Two of these parts join a robot's pitching wrist gear to the servo that swings the hand sideways. Gear and servo are both 40 mm wide, and one part lies against each side of the pair. From the pitch axis, the gear's end has four M3 threads on a 13 mm circle, at 45 degrees, and on one side an M4 thread in its centre, which holds a cover. The servo's side has M2.5 threads at 28 and 52 mm forward, each at 50 and 78 mm up. The hand's fork turns 90 degrees to either side, and its lower leg then passes under the servo through the plane of the part on that side: it takes the room from 44 mm forward, between 33.5 and 37.5 mm up. The pair passes 8.6 N m in use and 17 N m at the drive's peak. Low weight matters, as the arm carries it at full reach. Four are needed a year.

Both neighbours offer flat faces in one plane, so a flat plate is enough: 3 mm 6061-T6, cut by laser with all its holes and no bends. One outline serves both sides.

The plate has an 18 mm radius round the pitch axis, narrows to a neck, and widens again over the servo's four screws. The neck is about 25 mm wide. At the drive's peak each plate takes half, 8.5 N m, which gives 28 MPa there. The hollow sides therefore save weight without making the neck a weak point. The front one is also needed for the fork, which it clears by 2.7 mm at full swing; a straight edge there would be hit.

At the gear, that same 8.5 N m puts about 330 N on each M3 screw, or 37 MPa of bearing in the plate if friction gives nothing. The 4.5 mm centre hole lets the cover's screw through. An 18 mm hole lies between the servo's screws.

CAD program (FreeCAD, mm):

```python
"""Wrist cheek."""

import math
import FreeCAD as App
import Part
from FreeCAD import Vector

CLEAR = {2.5: 2.9, 3: 3.4, 4: 4.5, 5: 5.5}
WRIST_HUB_R = 18
JOURNAL_PCD = 13
YAW_SIDE_HOLES = [(x, z) for x in (-8, -32) for z in (-14, 14)]
WRIST_CHEEK_T = 3
YAW_AT = (60, 64)
YAW_SCREWS = [(YAW_AT[0] + x, YAW_AT[1] + z) for x, z in YAW_SIDE_HOLES]


def polar(r, angle, about=(0, 0)):
    return about[0] + r * math.cos(math.radians(angle)), about[1] + r * math.sin(math.radians(angle))


def bolt_circle(pcd, count, start=0, about=(0, 0)):
    return [polar(pcd / 2, start + 360 * k / count, about) for k in range(count)]


def tangent(x0, y0, r0, x1, y1, r1):
    """The angle at which a band looks outward, as it runs anticlockwise from one circle to the next."""
    return math.degrees(math.atan2(y1 - y0, x1 - x0) - math.acos((r0 - r1) / math.hypot(x1 - x0, y1 - y0))) % 360


def outline(*circles):
    """The face inside a band laid anticlockwise round circles (x, y, r); a negative r is a hollow corner."""
    runs = []
    for (x0, y0, r0), (x1, y1, r1) in zip(circles, circles[1:] + circles[:1]):
        out = tangent(x0, y0, r0, x1, y1, r1)
        runs.append((out, Vector(*polar(r0, out, (x0, y0)), 0), Vector(*polar(r1, out, (x1, y1)), 0)))
    edges = []
    for (x, y, r), before, after in zip(circles, runs[-1:] + runs, runs):
        sweep = (after[0] - before[0]) % 360 - (360 if r < 0 else 0)
        middle = Vector(*polar(r, before[0] + sweep / 2, (x, y)), 0)
        edges.append(Part.Arc(before[2], middle, after[1]).toShape())
        edges.append(Part.LineSegment(after[1], after[2]).toShape())
    return Part.Face(Part.Wire(edges))


def holes(points, d):
    """Cutters for round holes at points, right through the cheek."""
    return [Part.makeCylinder(d / 2, WRIST_CHEEK_T + 2, Vector(x, y, -1)) for x, y in points]


x, y = YAW_AT
cheek = outline(
    (0, 0, WRIST_HUB_R), (48, y - 26, -6), (x - 8, y, 20), (21, y + 15, 5), (-3, 44, -17)
).extrude(Vector(0, 0, WRIST_CHEEK_T))
cheek = cheek.cut(
    holes(bolt_circle(JOURNAL_PCD, 4, 45), CLEAR[3])
    + holes([(0, 0)], CLEAR[4])
    + holes(YAW_SCREWS, CLEAR[2.5])
    + holes([(x - 8, y)], 18)
)

result = cheek
Part.show(result)
```
